Rain must not enter at the front edge of a robot's cargo lid, where the lid meets a fixed cover. We already have the seal, a soft sponge strip 14 mm wide and 6 mm high, which should be squeezed to 4 mm. Design what holds it.

Measure from the middle of the seam, which is 2 mm wide, and downward from the outer skin. Both covers are 2.5 mm thick. The seam runs straight across the robot but is crowned: it drops about 10 mm from the centre to each end. Side frames limit the length to 244 mm.

The lid lifts away upward and may carry nothing here. The strip pushes down with 8 kPa whenever the lid is shut, which is nearly always. The fixed cover has a smooth underside and can't have holes. 50 a year.

Only the fixed cover can carry the strip, so the part is bonded under that cover's edge and reaches under the lid.

It is a channel, 14.6 mm wide inside for the 14 mm strip. Its floor lies 6.5 mm below the skin, which leaves the 4 mm the strip should have under 2.5 mm covers. On the lid's side a lip only 1.5 mm high keeps the strip in place. It stays 2.5 mm below the lid, so the lid lifts freely. On the other side a 10 mm land lies under the fixed cover, with 0.1 mm for adhesive.

Walls are 1.6 mm. The strip's 0.11 N per mm bends the floor where it meets the land's wall with about 2 MPa, low enough for a load that never rests.

The section follows the crown over its 243.6 mm, so a straight extrusion would not fit. Sintered PA12 does, without tooling.

The part in build123d (millimetres):

```python
"""Lid lap, placed as in the robot: x runs aft, y across and z up from the ground. The seam's middle is at x = -156, y = 0, about 650 mm up."""

import functools
import math
from bisect import bisect
from itertools import accumulate
from build123d import *

UP = (0, 0, 1)
FORE = (-1, 0, 0)
AFT = (1, 0, 0)
BOND = 0.1
FRAME_Y = 122
BAND = 130
WALL = 2.5
SEAM = 0.6
SKIN_ROWS = [
    ((50, 190), (50, 196), (50, 200), (50, 206)),
    ((-100, 193), (-100, 199), (-100, 203), (-98, 211)),
    ((-195, 200), (-192, 208), (-186, 215), (-172, 232)),
    ((-280, 216), (-266, 228), (-243, 246), (-212, 272)),
    ((-346, 262), (-313, 272), (-277, 289), (-236, 308)),
    ((-368, 322), (-328, 325), (-288, 331), (-244, 340)),
    ((-384, 410), (-328, 410), (-288, 410), (-244, 410)),
    ((-389, 485), (-326, 490), (-286, 482), (-242, 474)),
    ((-369, 555), (-312, 539), (-274, 523), (-230, 506)),
    ((-326, 616), (-274, 590), (-243, 563), (-204, 532)),
    ((-222, 644), (-208, 629), (-192, 607), (-168, 562)),
    ((-130, 654), (-130, 644), (-125, 626), (-115, 580)),
    ((0, 657), (0, 648), (0, 631), (0, 586)),
    ((130, 654), (130, 646), (130, 629), (130, 584)),
    ((262, 647), (260, 639), (257, 622), (250, 577)),
    ((352, 631), (348, 621), (328, 600), (305, 558)),
    ((412, 572), (398, 566), (372, 550), (342, 526)),
    ((447, 473), (428, 470), (404, 466), (374, 458)),
    ((464, 360), (444, 360), (428, 360), (400, 360)),
    ((455, 268), (440, 270), (425, 275), (400, 284)),
    ((424, 206), (416, 212), (402, 220), (382, 234)),
    ((350, 186), (350, 192), (348, 197), (344, 204)),
    ((200, 188), (200, 194), (200, 198), (200, 204)),
]
SPINE, RIM, SHOULDER, CHEEK = range(4)
BROW_Z = 602
LID_FRONT = -155
LID_BACK = 226
ROOF_FRONT = 230
ROOF_Z = 540
SEAL_W, SEAL_T, SEAL_BITE = 14, 6, 2  # the sponge's width, free height and squeeze: squeezed by a third it presses with 8 kPa
SEAL_SEAT = WALL - SEAL_BITE + SEAL_T
LEDGE_T = 1.6
LAP_LAND = 10
FACET_DIP = 0.2  # for the nose's seam only; the lid's lap doesn't use it
CROSS_SEAMS = {  # a point near the seam, in its plane, and the way to the cover that carries its lap
    "nose": ((-300, 0, BROW_Z + SEAM / 2), UP), "lid": ((LID_FRONT - 1, 0, 650), FORE),
    "hinge": (((LID_BACK + ROOF_FRONT) / 2, 0, 650), AFT), "tail": ((420, 0, ROOF_Z + SEAM / 2), UP),
}


def read_off(key, keys, values):
    """The value between two rows of a table."""
    k = bisect(keys, key)
    return values[k - 1] + (values[k] - values[k - 1]) * ((key - keys[k - 1]) / (keys[k] - keys[k - 1]))


SKIN_RUN = [0, *accumulate(math.dist(a[RIM], b[RIM]) for a, b in zip(SKIN_ROWS, SKIN_ROWS[1:] + SKIN_ROWS[:1]))]


@functools.cache
def outline(column, steps=2):
    """Points round one column of the skin's rows, their inward normals, and how far round each lies."""
    curve = Edge.make_spline([Vector(row[column][0], 0, row[column][1]) for row in SKIN_ROWS], periodic=True, parameters=SKIN_RUN).geom_adaptor()
    run = [a + (b - a) * k / steps for a, b in zip(SKIN_RUN, SKIN_RUN[1:]) for k in range(steps)]
    return [Vector(curve.Value(t)) for t in run], [Vector(curve.DN(t, 1)).normalized().cross(Vector(0, -1, 0)) for t in run], run + SKIN_RUN[-1:]


def across_band(name, profile):
    """A strip under a cross seam. The profile's corners lie so far from the seam toward its fixed cover, and so deep under the skin."""
    seam, way = map(Vector, CROSS_SEAMS[name])
    (spine, spine_in, _), (rim, rim_in, _) = outline(SPINE, 40), outline(RIM, 40)
    near, sections = [k for k, point in enumerate(spine) if (point - seam).length < 100], []
    for y in ((FRAME_Y - 0.2) * k / 4 for k in range(-4, 5)):
        share, rows = (y / BAND) ** 2, []
        for k in near:
            inward = (spine_in[k] + (rim_in[k] - spine_in[k]) * share).normalized()
            inward *= math.hypot(1, (rim[k] - spine[k]).dot(inward) * 2 * y / BAND**2)
            rows.append((spine[k] + (rim[k] - spine[k]) * share + inward * WALL + Vector(0, y, 0), inward))
        rows.sort(key=lambda row: row[0].dot(way))
        runs = [0, *accumulate((b[0] - a[0]).length for a, b in zip(rows, rows[1:]))]
        points, normals = zip(*rows)
        middle = read_off(seam.dot(way), [point.dot(way) for point in points], runs)
        dip = FACET_DIP * (1 - share) ** 3 if name == "nose" else 0
        sections.append(Wire.make_polygon([read_off(middle + s, runs, points) + read_off(middle + s, runs, normals) * (depth - WALL - dip * min(s, 0)) for s, depth in profile]))
    with BuildPart() as strip:
        add(Solid.make_loft(sections))
    return strip.part


name = "lid"

inner, lip, floor, land = SEAL_W / 2 + 0.3, SEAL_SEAT - 1.5, SEAL_SEAT + LEDGE_T, WALL + BOND
outer, end = inner + LEDGE_T, inner + LAP_LAND

result = across_band(name, [(-outer, lip), (-inner, lip), (-inner, SEAL_SEAT), (inner, SEAL_SEAT), (inner, land), (end, land),
                          (end, land + LEDGE_T), (outer, land + LEDGE_T), (outer, floor), (-outer, floor)])
```
